A folding drone arm is clamped shut by hand, in gloves, with this lever. It turns on a cross barrel, 16 mm in diameter and 40 long, through whose middle an M8 draw bolt passes with disc springs 16 mm across; the barrel's axis is the datum. Shut, the lever must press on a flat seat 16.9 mm from the datum, on the side toward which the bolt pulls, draw the bolt tight with 1.5 kN and stay shut by itself. From 8.4 mm outward of the bolt's line, a lip stands 2 mm above the seat. Along the bolt, from 17 to 79 mm, the joint's ears stand 13 mm outward of the bolt's line. From 79 to 131 mm a round sleeve of 34 mm radius, with its axis 51 mm inward of that line, can serve as a rest; beyond it the arm is 60 mm across. A second sleeve, of the same radius and on the same axis, runs beside the cam from the seat to 31 mm past the datum. A locking tongue, 22 mm wide, must be carried 75 mm from the datum, its base 19 mm outward of the bolt's line. The lever opens 139°. Rain and grit; 240 a year.

The lever has to pull 1.5 kN with one gloved hand and then hold, so one end is a cam. Its radius is 13 mm and the barrel's hole is 4 mm off its centre. Shut, it stands 15° past dead centre, and a foot on the handle rests on the sleeve, so the springs push it further shut.

The hand force is at most 1500 × (4 + 0.15 × 13 + 0.15 × 8) = 10.7 N m, or 65 N at 165 mm. The handle reaches 178 mm. Gloved fingers need about 25 mm over the arm, so beyond the foot the handle steps 21 mm outward, which leaves them 25; a step of 10 mm would leave only 14.

It is profiled from 6061-T6 plate, 40 mm wide. An 18 mm slot clears bolt and springs and leaves two cheeks of 11 mm, on which the barrel bears with only 4 MPa. Behind the barrel the wall is about 1 mm, but the bolt pulls the other way. The arm of the lever passes 6 mm outside the ears and has two holes for the tongue's screws. With the bolt in line, the lever's outer corner at the barrel's end swings past the sleeve beside the cam. Rounded at 16 mm, it would meet the sleeve at 135°, 4° too early; at 20 mm it clears it by 0.8 mm at 139°. Hard anodising protects the cam from wear.

The model, in CadQuery:

```python
"""Latch lever, shut. The origin is on the arm's axis, at the joint's parting face.
The barrel's axis, the datum, runs along z at x = 40.9, y = -51; the bolt pulls toward -x, and outward is -y."""

from math import cos, radians, sin
import cadquery as cq

CLEAR = {3: 3.4, 4: 4.5, 5: 5.5, 6: 6.6, 8: 9}
BOSS_D = 68
OUTER_BLOCK = 24
LATCH_Y = -51
LATCH_H = 40
LATCH_OUT = -64
CAM_R, CAM_THROW, CAM_PAST, LEVER_CRANK, LEVER_TAIL, LEVER_T = 13, 4, 15, -55, -137, 7
LEVER_GRIP, LEVER_END_R = -55, 20  # leaves gloved fingers 25 over the arm; lets the corner pass the sleeve as the lever opens
LEVER_POCKET, LEVER_POCKET_DEEP = (-46, 4, -12, 12), 1.5
BARREL_D = 16
FORK_GAP = 18
TONGUE_X = -34


def polar(r, degrees):
    return cq.Vector(r * cos(radians(degrees)), r * sin(radians(degrees)), 0)


LEVER_BACK = LATCH_OUT - 6
CAM_OFFSET = polar(CAM_THROW, 180 - CAM_PAST)
CAM_AT = cq.Vector(OUTER_BLOCK + CAM_R - CAM_OFFSET.x, LATCH_Y, 0)
TONGUE_SCREWS = [(TONGUE_X - 6, 0), (TONGUE_X + 6, 0)]

c, back, outside = CAM_AT + CAM_OFFSET, LEVER_BACK, LEVER_BACK - LEVER_T
neck = c + polar(CAM_R, 225)  # where the cam runs into the 45 degree flank

# corners (x, y, radius), from the neck round to the outer end
corners = [
    (neck.x + neck.y - back, back, 5.5),
    (LEVER_CRANK, back, 6),
    (LEVER_CRANK - 15, -BOSS_D / 2, 4),
    (LEVER_CRANK - 27, -BOSS_D / 2, 4),
    (LEVER_CRANK - 35, LEVER_GRIP, 8),
    (LEVER_TAIL, LEVER_GRIP, 2.5),
    (LEVER_TAIL, LEVER_GRIP - 6, 2.5),
    (LEVER_CRANK - 39, LEVER_GRIP - 9, 30),
    (LEVER_CRANK - 5, outside, 30),
    (c.x + CAM_R, outside, LEVER_END_R),
]

lever = (
    cq.Workplane("XY")
    .moveTo(c.x + CAM_R, c.y)
    .threePointArc((c.x, c.y + CAM_R), (neck.x, neck.y))
    .polyline([(x, y) for x, y, r in corners], includeCurrent=True)
    .close()
    .extrude(LATCH_H / 2, both=True)
)
for x, y, r in corners:
    lever = lever.edges(cq.selectors.NearestToPointSelector((x, y, 0))).fillet(r)

fork = (
    cq.Workplane("XY", origin=(c.x, outside, 0))
    .box(4 * CAM_R, -outside, FORK_GAP, centered=(True, False, True))
    .edges("|Y")
    .fillet(4.5)
)

x0, x1, z0, z1 = LEVER_POCKET
pocket = (
    cq.Workplane("XY", origin=(x0, outside, z0))
    .box(x1 - x0, LEVER_POCKET_DEEP, z1 - z0, centered=False)
    .edges("|Y")
    .fillet(4.5)
)

screws = (
    cq.Workplane("XZ", origin=(0, LEVER_BACK, 0))
    .pushPoints(TONGUE_SCREWS)
    .circle(CLEAR[4] / 2)
    .extrude(LEVER_T)
)

barrel = (
    cq.Workplane("XY")
    .center(CAM_AT.x, CAM_AT.y)
    .circle(BARREL_D / 2)
    .extrude(LATCH_H / 2, both=True)
)

result = lever.cut(fork).cut(pocket).cut(screws).cut(barrel)
```
